- One pin joins both legs of a walking toy through its gearbox; a second, alike, carries the links that keep the feet level.
- Measured from the toy's middle plane, the legs' and links' hubs reach from 20.6 to 32.3 mm on each side, with 4.1 mm holes and 6.9 mm or more across.
- The gearbox holds the pin at 16.2 mm on each side, in 4.06 mm holes.
- Hubs need about 0.2 mm of float at each end.
- The far end takes an E-clip DIN 6799 for a 3.2 mm groove, 0.6 mm thick.
- Motion: the hubs rock 11.5 degrees each way, about once a second, greased.
- Worst load: 140 N upward at one end, 29.8 mm out, when the head is pressed in full stride.
- It is pushed in by hand from one side.
- 200,000 a year.

The load bends the pin over 29.8 - 16.2 = 13.6 mm, so 140 N makes 1,900 N·mm. In a 4 mm round that is 300 MPa, near the limit of soft steel, so the press must be tested. At 200,000 a year the head is formed in one blow on wire and the groove is rolled, so nothing is turned. Zinc plating keeps off rust.

The head is 6.2 mm across and 1.3 mm high, enough to bear on the hub round its 4.1 mm hole. From head to clip is 65 mm, against 64.6 mm over the hubs, which gives the float of 0.2 mm at each end.

The groove is 0.65 mm wide for the 0.6 mm clip. It lies outside the last hub, where the pin no longer bends. The shank runs 1.6 mm past it and ends in a small chamfer that finds the holes.

CAD program (CadQuery, mm):

```python
"""Hip pin."""

import cadquery as cq

LEG_X = 32.5
CLIP_T = 0.6
GROOVE_W = 0.65
HIP_PIN_D, HIP_PIN_END, HIP_HEAD_D, HIP_HEAD_H = 4, 2.2, 6.2, 1.3  # both pins run right through the gearbox and both legs
HIP_GROOVE_D = 3.2


def make_hip_pin():
    """z counts from its head. It slips in; the head and the clip leave each leg 0.4 of float."""
    r, groove, tip = HIP_PIN_D / 2, -2 * LEG_X - CLIP_T, -2 * LEG_X - HIP_PIN_END
    pin = (
        cq.Workplane("XZ")
        .polyline([(0, tip), (r - 0.3, tip), (r, tip + 0.5), (r, 0), (HIP_HEAD_D / 2, 0), (HIP_HEAD_D / 2, HIP_HEAD_H), (0, HIP_HEAD_H)])
        .close()
        .revolve(360, (0, 0, 0), (0, 1, 0))
        .faces(">Z")
        .edges()
        .fillet(0.4)
    )
    ring = cq.Workplane("XY", origin=(0, 0, groove)).circle(HIP_PIN_D).circle(HIP_GROOVE_D / 2).extrude(GROOVE_W)
    return pin.cut(ring)


result = make_hip_pin()
```
